A cam closes this circuit breaker by pushing down a roller. A pair of flat links carries the push from the roller's pin to an arm on the main shaft. Design the link; both are the same.

- Pins: 12 mm at both ends, 96.6 mm apart. Both turn in the link.
- A stay with 8 mm ends is pressed into both links midway between the pins and ties the pair.
- At the upper pin the links lie between the roller, 16.8 mm wide, and two lever plates whose inner faces are 26 mm apart.
- At the lower pin the pair straddles an arm 16 mm thick.
- Load: the main shaft resists with 125 N m at a lever of 31.8 mm, so the pair is compressed with 3.9 kN.
- 10,000 closing strokes, each a sharp push, in dry indoor air.
- Quantity: 3,000 a year.

Each link takes half of 3.9 kN as a push, so I checked buckling first. A strip of 23 x 4 mm, pinned 96.6 mm apart, buckles at about 20 kN, some ten times its load. At the middle hole 15 x 4 mm remains, and 1,960 / 60 gives 33 MPa. Mild steel is ample.

The thickness comes from the gap beside the roller, which is 4.6 mm on each side. A 4 mm plate fills it and still runs free of roller and lever. On a 12 mm pin it bears with 1,960 / (12 x 4) = 41 MPa.

The outline is a plain slot shape with round ends, which leaves 5.5 mm of steel beside each pin hole. It is laser cut from sheet. The three holes are then reamed, because the pins need a close running fit and the stay a press fit, and a laser-cut edge gives neither. Tumbling takes off the burrs before zinc plating.

The model, in OpenSCAD:

```openscad
// Drive link.

$fn = 96;

function polar(radius, angle, centre = [0, 0]) = centre + radius * [cos(angle), sin(angle)];

function heading(a, b) = atan2(b.y - a.y, b.x - a.x);

// The pin that joins a link on a to a link on b, left (1) or right (-1) of the line from a to b.
function meet(a, from_a, b, from_b, hand) =
    let (span = norm(b - a))
    polar(from_a, heading(a, b) + hand * acos((pow(from_a, 2) + pow(span, 2) - pow(from_b, 2)) / (2 * from_a * span)), a);

MAIN = [144, 177];
CRANK_ARM = 32;
TOGGLE_ANGLE = 258;
LINK_T = 4;
PIN_D = 12;
STAY_D = 8;
CAMSHAFT = [80, 318];
CAM_R = 46;
CAM_ROLLER_D = 24;
CAM_LEVER = [142, 279];
CAM_LEVER_ARM = 52;
DRIVE_ANGLE = TOGGLE_ANGLE - 60;
CAM_ROLLER = meet(CAM_LEVER, CAM_LEVER_ARM, CAMSHAFT, CAM_R + CAM_ROLLER_D / 2, 1);
DRIVE_PIN = polar(CRANK_ARM, DRIVE_ANGLE, MAIN);
DRIVE_LINK = norm(CAM_ROLLER - DRIVE_PIN);

eps = 0.01;

module slot(a, b, width) {
    hull()
        for (p = [a, b])
            translate(p) circle(d = width);
}

module drill(d, start, end, at = [[0, 0]]) {
    for (p = at)
        translate([p.x, p.y, start - eps])
            cylinder(d = d, h = end - start + 2 * eps);
}

length = DRIVE_LINK;
width = 23;
t = LINK_T;
hole = PIN_D;
stay = STAY_D;

difference() {
    linear_extrude(t) slot([0, 0], [length, 0], width);
    drill(hole, 0, t, [[0, 0], [length, 0]]);
    drill(stay, 0, t, [[length / 2, 0]]);
}
```
